- The hub of a hidden, wheel-shaped frame under a round table top.
- Datum: the table's axis and the frame's flat underside.
- Eight square-ended steel tubes, 12 mm wide and 20 mm high, meet it radially, 45° apart, with their undersides on the datum.
- A thin panel is bonded on top, 22 mm above the datum, on a bead 2 mm thick and 6 mm wide. The panel can span a clear opening of up to 260 mm.
- A welding torch must reach both sides of every spoke.
- Loads: 196 N from the panel, and 42.5 N m of twist from any one spoke when a leg is knocked.
- Damp outdoor air; hollows must vent and drain. Once welded, the frame gets an electro-dip primer and polyester powder.
- Needed: 10,000 a year.

Eight spokes cannot meet at a point and still be welded, so the hub is a wide ring. At 270 mm outside, the spokes' centrelines stand 103 mm apart where they land, which leaves room for a torch. The opening is 246 mm, within what the panel can span.

It uses the spokes' own mild steel tube, 12 x 20 x 1.5 mm, so the top faces line up and one stock size serves both. A twist of 42.5 N m from a spoke splits to both sides of the ring: 21,250 / 406 mm³ = 52 MPa.

The tube is ring rolled and butt welded. Its mean radius of 129 mm is nearly eleven tube widths, a gentle bend. Four 4 mm holes in the lower wall vent and drain it.

CAD program (CadQuery, mm):

```python
"""Centre ring."""

import cadquery as cq

TUBE_CORNER = 0.3  # inside; stock tube has round corners
BAR_W, BAR_H = 12, 20  # tube of this ring and the spokes
BAR_WALL = 1.5  # a knock at a foot twists the spoke
CENTRE_D = 270
SPOKES = 8
VENT_D, VENTS = 4, 4  # vents and drains in the lower wall


def rolled_bar(width, height, corner):
    section = (
        cq.Sketch()
        .rect(width, height)
        .vertices()
        .fillet(corner)
        .reset()
        .moved(cq.Location((CENTRE_D - BAR_W) / 2, BAR_H / 2, 0))
    )
    return cq.Workplane("XZ").placeSketch(section).revolve(360, (0, 0, 0), (0, 1, 0))


outside_d = CENTRE_D
width = BAR_W
height = BAR_H
wall = BAR_WALL

# It is rolled over-length, cropped to its girth, clamped round in the jig and butt welded; it is drawn endless
hoop = rolled_bar(width, height, TUBE_CORNER + wall).cut(
    rolled_bar(width - 2 * wall, height - 2 * wall, TUBE_CORNER)
)

vents = (
    cq.Workplane("XY")
    .polarArray((outside_d - width) / 2, 90 / SPOKES, 360, VENTS)
    .circle(VENT_D / 2)
    .extrude(height / 2)
)

result = hoop.cut(vents)
```
